Carries two folding blades on top of a drone's motor. Datum: motor axis, z = 0 on the motor's 44 mm boss.

- Motor: a 20 mm round spigot, 4 mm high, and four M4 threads on a 31 mm circle. Outside the boss the motor's face lies 3 mm lower.
- Blade pivots: two vertical pins, 70 mm apart across the axis. They are pressed in from below, with a seat ground to 8.04 mm and a head 13 mm wide and 2 mm thick. Above the blades a 3 mm aluminium strap, its underside at z = 24.3 mm, is clamped to both pins and ties them together.
- Blade roots: 28 mm across and 14 mm thick, on 1 mm washers 24 mm wide. Their swing must be stopped by the hub.
- Speed 3,200 rpm; torque 9 N m. Lift is 90 N a blade, centred about 300 mm beyond its pivot.
- Each blade pulls outward with up to 2.6 kN. In forward flight it also bends its seat by an estimated 7 N m, reversing every turn.
- 400 a year, outdoors.

Bending governs, so I choose 7075 for its strength and make the arms 28 mm wide and 7 mm thick. Across the 8 mm pin hole 20 mm of width remains. There the blade's pull gives at most 2,600 / 140 = 19 MPa and lift at most 27 N m, or 165 MPa, both steady. The pull acts 11.5 mm above the arm's middle, a moment of 30 N m, but this bends the arm down while lift bends it up. What is left over tilts the pins apart or together, and the strap takes most of it. I still count lift in full.

The strap is no help against the reversing 7 N m, which tilts both pins the same way. It adds 43 MPa, and at the hole's edge about 1.8 times that, or 77 MPa. Smooth 7075 bears 160 MPa for 500 million turns, but only without steady stress. On top of 19 + 165 = 184 MPa, and with a tensile strength of 570 MPa, it bears about 160 × (1 − 184 / 570) = 108 MPa, and 77 MPa is 71% of that. The pin's press, its rubbing and the anodising can use up the rest, so an anodised hub with its pins pressed in must stand the steady and the reversing load together in a bench run before the series is made.

The pins are pressed into H6 holes over the full 7 mm, because the moment would work a loose pin or crack a glued one.

A boss 40 mm across rises to 12 mm in the middle. Its wall stands 1 mm clear of the blade roots and reaches up into their height, so a folding blade's edge stops against it. 

Outline and 20 mm centring bore are milled and the pin holes reamed in one set-up, so that both blades sit at the same radius and the rotor runs true. Four M4 clearance holes take the screws. Black anodising protects the hub outdoors; the pin holes are masked, as the layer would use up their 9 µm of tolerance.

The part in build123d (millimetres):

```python
"""Propeller hub."""

from build123d import *

ON_FLOOR = (Align.CENTER, Align.CENTER, Align.MIN)
CLEAR = {3: 3.4, 4: 4.5, 5: 5.5, 6: 6.6}  # ISO 273 clearance holes
ARM_ANGLES = (45, 135, 225, 315)
PIN_D = 8
SHAFT_HEAD_D = 20
PIVOT_R, HUB_W, HUB_T, HUB_BOSS_D, HUB_BOSS_T, HUB_CIRCLE = 35, 28, 7, 40, 12, 31  # the arms carry the blades' flapping and seat the pins


def turned(point, angle):
    return tuple(Vector(point).rotate(Axis.Z, angle))


HUB_SCREWS = [turned((HUB_CIRCLE / 2, 0), angle)[:2] for angle in ARM_ANGLES]


def hub_outline():
    with BuildSketch() as outline:
        SlotCenterToCenter(2 * PIVOT_R, HUB_W)
        Circle(HUB_BOSS_D / 2)
        fillet(outline.vertices().filter_by(lambda v: 1 < abs(v.Y) and abs(v.X) < PIVOT_R - 1), 8)
    return outline.sketch


with BuildPart() as hub:
    with BuildSketch():
        add(hub_outline())
    extrude(amount=HUB_T)
    Cylinder(HUB_BOSS_D / 2, HUB_BOSS_T, align=ON_FLOOR)
    Hole(SHAFT_HEAD_D / 2)
    with Locations(*HUB_SCREWS):
        Hole(CLEAR[4] / 2)
    with Locations((-PIVOT_R, 0), (PIVOT_R, 0)):
        Hole(PIN_D / 2)

result = hub.part
```
